A toy robot's eye has to glow as an even split ring, yet there is only one lamp, and it sits in the middle. This piece brings the light from one to the other.

Measured along the eye's axis from the lamp's tip:

- The lamp is 5 mm across and clear-domed, with a 20 degree beam pointing forward.
- A white cup, 29.6 mm in bore, surrounds the space in front of it.
- The visor's outer face crosses the axis at 15 mm. It is curved: about 18 mm at the ring's inner side and 9 mm at its outer side. The visor is 1.8 mm thick.
- The visor's window is a ring, 26.9 mm outside and 20.7 mm inside, interrupted by two bridges 3.4 mm wide, at its left and right, level with the eye's centre.
- The light must come out flush with the visor, in cyan.
- It is held by the visor alone.
- 50,000 a year, indoors.

The light starts on the axis and must leave 10 to 13 mm away from it, so it has to turn twice. I use a cup-shaped guide of clear, cyan-tinted polycarbonate, moulded with polished faces. Its critical angle is about 39 degrees, so 45 degree faces reflect totally without a coating.

A small pad faces the lamp at 0.2 mm. Above it, a cone of 2.7 mm radius in the cup's floor throws the beam outward through 3 mm of material. A 45 degree bevel round the edge turns it forward, and the cup's wall carries it to the visor.

There it ends in two arcs, cut to the visor's outer curve and 0.1 mm smaller than the window all round. They are frosted, so that the light spreads. A flange of 29 mm, 1.2 mm thick, follows the visor's back with 0.08 mm left for glue. It still clears the cup.

CAD program (CadQuery, mm):

```python
"""Left eye lens, drawn in its place in the robot: z is the height over the floor, and -y points forward.
The lamp's tip is at (28.7, -28.1, 117.3), and the visor's outer face is part of head(0)."""

import math
import cadquery as cq

LEAN = 1.5  # the head is widest at this y
HEAD_W, HEAD_D, HEAD_FULL = 127, 95, 2.25  # FULL: 2 is an ellipse in plan, more is squarer
CROWN = 168
HEAD_PROFILE = [(24, 56.5), (34, 59.3), (50, 66.6), (59.6, 77.5), (HEAD_W / 2, 94), (63.2, 114), (59.2, 135), (49.8, 150), (34, 161.2), (17, 166.5), (0, CROWN)]  # half width, height
VISOR_T = 1.8
EYE_X, EYE_Z, EYE_D, EYE_BAND, EYE_SPLIT = 28.7, 117.3, 26.8, 3, 3.5
LENS_D, LENS_T, LENS_PLAY, LENS_GLUE = 29, 1.2, 0.1, 0.08
GUIDE_Y, GUIDE_CONE, GUIDE_INLET = -29.2, 2.7, 0.9  # back of the light guide, radius of its mirror cone, height of the pad that faces the lamp
CUP_FLOOR_Y = -28
LAMP_D = 5


def slope(degrees):
    return math.tan(math.radians(degrees))


def inset_points(points, inset, count, tangents=None, until=1):
    """Points at even steps on the curve through the given ones, moved to its left by inset."""
    line = cq.Edge.makeSpline([cq.Vector(p) for p in points], tangents and [cq.Vector(t) for t in tangents], scale=False)
    moved = []
    for k in range(count + 1):
        p, t = line.positionAt(until * k / count), line.tangentAt(until * k / count)
        moved.append(p + cq.Vector(-t.y, t.x) * inset)
    return moved


def section(z, half_width, half_depth, full, lean=LEAN):
    """A level section of the head."""
    points = []
    for k in range(24):
        c, s = math.cos(math.radians(90 + 15 * k)), math.sin(math.radians(90 + 15 * k))
        r = (abs(c) ** full + abs(s) ** full) ** (-1 / full)
        points.append(cq.Vector(half_width * r * c, lean + (half_depth + lean) * r * s, z))
    return cq.Wire.assembleEdges([cq.Edge.makeSpline(points, periodic=True, parameters=list(range(25)))])


def head(inset):
    ratio = (HEAD_D / 2 + LEAN - inset) / (HEAD_W / 2 - inset)
    rows = inset_points(HEAD_PROFILE, inset, 24, tangents=[(1, 0.2), (-1, 0)], until=0.995)
    return cq.Workplane(obj=cq.Solid.makeLoft([section(p.y, p.x, p.x * ratio - LEAN, HEAD_FULL) for p in rows]))


def eye_rings(front, play, length):
    """A split ring, seen from the front."""
    split = front.rect(2 * EYE_D, EYE_SPLIT - 2 * play).extrude(length)
    return front.circle(EYE_D / 2 + play).circle(EYE_D / 2 - EYE_BAND - play).extrude(length).cut(split)


def guide_solid(side, *profile):
    """Turned about an eye's axis; the profile is in radius and height over the guide's back."""
    plane = cq.Plane(origin=(side * EYE_X, GUIDE_Y, EYE_Z), xDir=(0, 0, 1), normal=(1, 0, 0))
    return cq.Workplane(plane).polyline(profile).close().revolve(360, (0, 0, 0), (0, 1, 0))


def guide_bore(side):
    """The hollow in the light guide, with the mirror cone in its floor."""
    bore, high, tip = EYE_D / 2 - EYE_BAND - 0.5, 22, 0.2
    floor = EYE_BAND - GUIDE_CONE + tip
    return guide_solid(side, (0, floor), (tip, floor), (GUIDE_CONE, EYE_BAND), (bore, EYE_BAND), (bore + (high - EYE_BAND) * slope(1), high), (0, high))


side = 1

front = cq.Workplane("XZ", origin=(side * EYE_X, CUP_FLOOR_Y, EYE_Z))
outer, inlet, high = EYE_D / 2, LAMP_D / 2 + 0.5, 20
arcs = (
    eye_rings(front, -LENS_PLAY / 2, 25)
    .intersect(head(0))
    .cut(head(VISOR_T + LENS_T / 2))
)
guide = guide_solid(side, (0, -GUIDE_INLET), (inlet, -GUIDE_INLET), (inlet + 0.2, 0), (outer - EYE_BAND, 0), (outer, EYE_BAND), (outer + (high - EYE_BAND) * slope(1), high), (0, high))
lens = (
    front.circle(LENS_D / 2).extrude(25)  # the flange
    .cut(head(VISOR_T + LENS_GLUE + LENS_T))
    .union(guide)
    .intersect(head(VISOR_T + LENS_GLUE))
    .cut(guide_bore(side))
    .union(arcs)
)

result = lens
```
